A robotic hand stands on its base plate on four of these. They leave room for circuit boards between the plate and the deck above.

- Lower seat: floor of a 1.5 mm deep socket in a round boss, 10.8 mm across, on the base plate.
- Upper seat: floor of a 0.6 mm deep recess in the deck, 26.6 mm above the lower one. Both seats will be bored to suit this part.
- A steel M4 bolt runs up the centre into the deck and clamps with about 2 kN.
- The hand's payload adds up to 360 N of push or pull on each.
- The aluminium hand is weight-limited.
- Boards and cables pass close by, so keep it slender.
- 160 a year.

The bolt takes any pull, so this part only has to stand in compression and set the height. A turned tube does both.

It is 26.6 mm long, the distance between the two seats, with square ends. The outside is 9 mm, which leaves 0.9 mm of wall round the socket in the 10.8 mm boss. The 4.3 mm bore clears the M4 bolt.

That leaves 49 mm² of section, and 44 mm² at the chamfered ends. Clamping and payload together, 2.36 kN, press the ends with 54 MPa, well within 6061-T6. Steel would add weight for nothing. Since the 2 kN clamp exceeds the 360 N pull, the joints stay shut.

The outer edges have 0.2 mm chamfers, so the ends enter their seats and sit on the floors, not on a burr.

The model, in CadQuery:

```python
"""Leg. A tube between the base plate and the deck; a steel bolt through it keeps both its ends shut"""

import cadquery as cq

GAP = 0.2
BOTTOM = 6
DECK = (37, 41)
LEG_D = 9
LEG_BORE = 4.3
LEG_SEAT = 0.6
LEG_SOCKET = (3, 1.5)
BASE_T = 3.5

LEG_FOOT = BOTTOM + BASE_T + LEG_SOCKET[0] - LEG_SOCKET[1]
LEG_L = DECK[0] + LEG_SEAT - LEG_FOOT

leg = (
    cq.Workplane("XY")
    .circle(LEG_D / 2)
    .extrude(LEG_L)
    .edges("%CIRCLE")
    .chamfer(GAP)
    .faces(">Z")
    .workplane()
    .hole(LEG_BORE)
)

result = leg
```
